- Closes a greased gear housing and carries the front of an electric motor, under 8 kg with its brake.
- Datum: joint face with the housing; distances rearward, 0° towards the countershaft.
- Housing: gasket ring 118.6 over 112; M5 screws on a 100 circle at 45°, reaching 14.4; 8 mm dowels at 45° and 225°, reaching 3.5.
- Gear wheel 50.1 across, 30 off the axis, 1.5 to 9.5; its shaft ends at 12.5.
- Motor shaft: seal 26 x 7 from 20.5; bearing 35 x 11 from 29.5, with a 1.7 wave washer in front.
- Motor tube: 114 outside, 110.4 bore, end face at 13.5. Its M5 tie bolts share the screws' axes and reach forward to 16.5.
- Winding 90 over 70 across, from 29.5. Rotor ring from 37.5, its opening 48 across there and 38 at 48.5.
- Bearing load 370 N.
- 12,000 a year.

One part has to be gear cover, seal carrier and motor shield, so I make it an A380 die casting and finish the seats by turning.

The gear room is 10.5 mm deep with a 4 mm wall behind it. A recess 3 mm deeper clears the end of the wheel's shaft by 1 mm. The seal goes in from the motor side against a 2 mm ledge, followed by wave washer and bearing. The bearing's hub is about 42 mm across and ends at 40.5 mm, inside the cone of the rotor ring with roughly 1.5 mm to spare. This nesting saves length.

Housing screws and tie bolts meet in the same four M5 holes, tapped right through. Their tips stay about 2 mm apart. The bosses end at 27.5 mm, short of the winding. A 5 mm long register, 110.32 mm across, centres the tube with 0.08 mm of play, little beside a rotor's air gap.

The part in FreeCAD (millimetres):

```python
"""Middle bracket."""

import math

import FreeCAD as App
import Part
from FreeCAD import Vector

DRAFT = 1.5
DIE_STOCK = 0.5
REGISTER_PLAY = 0.08
LEAD_IN = (0.4, 1.1)
B6202_OD, B6202_W = 35, 11  # ISO 15
IN_SEAL_OD, IN_SEAL_W = 26, 7  # DIN 3760 form AS
CENTRES = 30
FLANGE = 120
CASE_D = 118.6
CASE_L = 46
ROOM_D = 112
WALL = 4
BOLT_PCD = 100
BOLT_BOSS_D = 15
DOWEL_D = 8
DOWEL_L = 8
GASKET_T = 0.5
WEB_BORE = 30
HUB_WALL = 3.5
BRACKET_AT, BRACKET_BAND = CASE_L + GASKET_T, 5
FRAME_AT = 60
FRAME_D = 114
FRONT_BORE = 110.4
REGISTER_L = 5
FLOOR_AT, BOSS_END_AT, IN_SEAL_AT, MOTOR_BEARING_AT, WAVE_H, RELIEF_D, SEAL_STOP_D = 57, 74, 74, 76, 1.7, 18, 21


def on_circle(d, angle):
    return d / 2 * math.cos(math.radians(angle)), d / 2 * math.sin(math.radians(angle))


def bolt_circle(d, count, start):
    return [on_circle(d, start + 360 * i / count) for i in range(count)]


BOLTS = bolt_circle(BOLT_PCD, 4, 45)
DOWELS = BOLTS[::2]


def turned(*outline):
    """A solid of revolution about z from corners (r, z), or (r, z, radius) where they are rounded."""
    points = [Vector(p[0], 0, p[1]) for p in outline]
    corners = []  # (where the corner starts, middle of its arc, where it ends)
    for i, p in enumerate(outline):
        corner = points[i]
        if len(p) == 2:
            corners.append((corner, None, corner))
            continue
        radius = p[2]
        before = (points[i - 1] - corner).normalize()
        after = (points[(i + 1) % len(points)] - corner).normalize()
        half = before.getAngle(after) / 2
        run = radius / math.tan(half)
        middle = (before + after).normalize() * (radius / math.sin(half) - radius)
        corners.append((corner + before * run, corner + middle, corner + after * run))
    edges = []
    for i, (start, middle, end) in enumerate(corners):
        if middle is not None:
            edges.append(Part.Arc(start, middle, end).toShape())
        edges.append(Part.LineSegment(end, corners[(i + 1) % len(corners)][0]).toShape())
    return Part.Face(Part.Wire(edges)).revolve(Vector(0, 0, 0), Vector(0, 0, 1), 360)


def peg(d, root, tip, draft=DRAFT, at=(0, 0)):
    """A drafted boss or core pin, d across at its tip."""
    length = abs(tip - root)
    root_r = d / 2 + length * math.tan(math.radians(draft))
    return Part.makeCone(root_r, d / 2, length, Vector(at[0], at[1], root), Vector(0, 0, 1 if tip > root else -1))


def bored(d, mouth, floor, lead_in=LEAD_IN):
    """The outline of a seat, from the lead-in at its mouth to its floor."""
    c, run = lead_in
    return [(d / 2 + c, mouth), (d / 2, mouth + (run if floor > mouth else -run)), (d / 2, floor)]


def shaft(outline):
    return turned((0, outline[0][1]), *outline, (0, outline[-1][1]))


def gear_room(z, inset=0, boss_d=BOLT_BOSS_D):
    """The outline of the gear room at height z, drawn in by inset."""
    wall, boss, corner = ROOM_D / 2 - inset, boss_d / 2 + inset, 3 - inset
    # centre of the rounded corner between a bolt boss and the wall
    v = boss_d / 2 + 3
    u = math.sqrt((ROOM_D / 2 - 3) ** 2 - v ** 2)
    out = math.atan2(v, u)
    mid = (out - math.pi / 2) / 2
    mu, mv = u + corner * math.cos(mid), v + corner * math.sin(mid)
    wu, wv = wall * math.cos(out), wall * math.sin(out)
    c = BOLT_PCD / 2
    edges = []
    for angle in (45, 135, 225, 315):
        turn = App.Rotation(Vector(0, 0, 1), angle)

        def at(x, y):
            return turn.multVec(Vector(x, y, z))

        edges += [
            Part.Arc(at(wu, -wv), at(mu, -mv), at(u, -boss)).toShape(),
            Part.LineSegment(at(u, -boss), at(c, -boss)).toShape(),
            Part.Arc(at(c, -boss), at(c - boss, 0), at(c, boss)).toShape(),
            Part.LineSegment(at(c, boss), at(u, boss)).toShape(),
            Part.Arc(at(u, boss), at(mu, mv), at(wu, wv)).toShape(),
            Part.Arc(at(wu, wv), at(*on_circle(2 * wall, 45)), at(wv, wu)).toShape(),
        ]
    return Part.Wire(edges)


FLOOR, SHOULDER, BOSS_END = FLOOR_AT - BRACKET_AT, FRAME_AT - BRACKET_AT, BOSS_END_AT - BRACKET_AT
WAVE_SEAT, NOSE = MOTOR_BEARING_AT - WAVE_H - BRACKET_AT, MOTOR_BEARING_AT + B6202_W - BRACKET_AT
SEAL_MOUTH = IN_SEAL_AT - IN_SEAL_W - BRACKET_AT
BRACKET_BORE = bored(B6202_OD, NOSE, WAVE_SEAT) + bored(IN_SEAL_OD, WAVE_SEAT, SEAL_MOUTH)


def bracket_casting():
    s, hub, register, back = DIE_STOCK, B6202_OD / 2 + HUB_WALL, FRONT_BORE / 2 + DIE_STOCK, FLOOR + WALL
    casting = turned((0, -s), (CASE_D / 2 + 0.1, -s), (CASE_D / 2, BRACKET_BAND), (FRAME_D / 2, SHOULDER + s),
                     (register + 0.2, SHOULDER + s), (register, SHOULDER + REGISTER_L), (register - WALL, SHOULDER + REGISTER_L),
                     (register - WALL - 0.3, back, 1.5), (hub + 0.6, back, 1.5), (hub, NOSE), (0, NOSE))
    casting = casting.fuse(peg(RELIEF_D + 2 * WALL, FLOOR, back + 3, 3, (CENTRES, 0))).removeSplitter()
    casting = casting.fuse([peg(9, FLOOR, BOSS_END, at=p) for p in BOLTS]).removeSplitter()
    inset = (FLOOR + s) * math.tan(math.radians(DRAFT))
    room = Part.makeLoft([gear_room(-s), gear_room(FLOOR, inset)], True, True)
    casting = casting.cut(room).removeSplitter()
    casting = casting.makeFillet(1, [e for e in casting.Edges if abs(e.CenterOfMass.z - FLOOR) < 0.01])
    # cored holes
    cores = [
        peg(WEB_BORE, FLOOR, SEAL_MOUTH - 2, 5),
        peg(SEAL_STOP_D, WAVE_SEAT, SEAL_MOUTH - 2, 3),
        peg(IN_SEAL_OD - 3 * s, WAVE_SEAT + s, SEAL_MOUTH + s, 2.5),
        peg(B6202_OD - 3 * s, NOSE, WAVE_SEAT + s, 2),
        peg(RELIEF_D, FLOOR, FLOOR + 3, 5, (CENTRES, 0)),
    ]
    for p in BOLTS:
        cores.append(peg(3, -s, BOSS_END / 2, 2, p))
        cores.append(peg(3, BOSS_END, BOSS_END / 2, 2, p))
    for core in cores:
        casting = casting.cut(core)
    return casting.removeSplitter()


register_r = (FRONT_BORE - REGISTER_PLAY) / 2
bracket = bracket_casting()
bracket = bracket.common(shaft([(FLANGE / 2, 0), (FLANGE / 2, SHOULDER), (register_r, SHOULDER), (register_r, NOSE)]))
bracket = bracket.cut(shaft(BRACKET_BORE))
for x, y in BOLTS:
    # M5: case screws from the front, tie bolts from the rear
    bracket = bracket.cut(Part.makeCylinder(5 / 2, NOSE + 2, Vector(x, y, -1)))
for x, y in DOWELS:
    bracket = bracket.cut(Part.makeCylinder(DOWEL_D / 2, DOWEL_L / 2, Vector(x, y, 0)))

result = bracket.removeSplitter()
Part.show(result)
```
